A mower's belt clutch swings 25° by hand on a fixed 19.9 mm pin, whose head stands 82.5 mm from the inner face of the chassis wall. This part turns on that pin and joins two 8 mm plates, both bored 30.3 mm: a crank lying 41 to 49 mm from the wall, and an arm lying 72 to 80 mm from it, with a sheet-metal guard between them that has a 34 mm wide slot. A spring pulls the crank with 360 N at 75 mm radius, and the arm passes that moment of 27 N m to a belt pulley; dust and chaff get in, and we build 200 a year.

Two plates in different planes must move as one, so they need a stiff sleeve that both can be welded to. I turn it from 30 mm S235 bar, which drops through the guard's slot with 2 mm to spare each side and fits the plates' bores.

The bore is reamed to 20 mm once both plates are welded on, because the welds shrink the sleeve and could take up the 0.1 mm of play that it has on the pin. Bearing pressure is low: even 600 N over 20 × 82 mm averages 0.4 MPa, so greased steel on steel will do for a few slow swings a day, and no bush is needed.

At 82 mm long it has 0.5 mm of end play under the pin's head. It also stands 2 mm proud of the arm, which leaves an edge for the weld. The wall is 5 mm thick.

The model, in CadQuery:

```python
"""Clutch hub."""

import cadquery as cq

HALF, PLATE = 310, 5
INNER = HALF - PLATE
PULLEY_WIDTH = 44
BELT_X = 200
PULLEY_X = BELT_X - PULLEY_WIDTH / 2
CLUTCH_PIN = 20
CLUTCH_HUB_BAR = 30
CLUTCH_COLLAR = 3

CLUTCH_FACE = PULLEY_X + PULLEY_WIDTH + CLUTCH_COLLAR
CLUTCH_HUB_LENGTH = INNER - CLUTCH_FACE + 2

result = (
    cq.Workplane("XY")
    .circle(CLUTCH_HUB_BAR / 2)
    .extrude(CLUTCH_HUB_LENGTH)
    .edges("%CIRCLE")
    .chamfer(0.5)
    .faces(">Z")
    .workplane()
    .hole(CLUTCH_PIN)
)
```
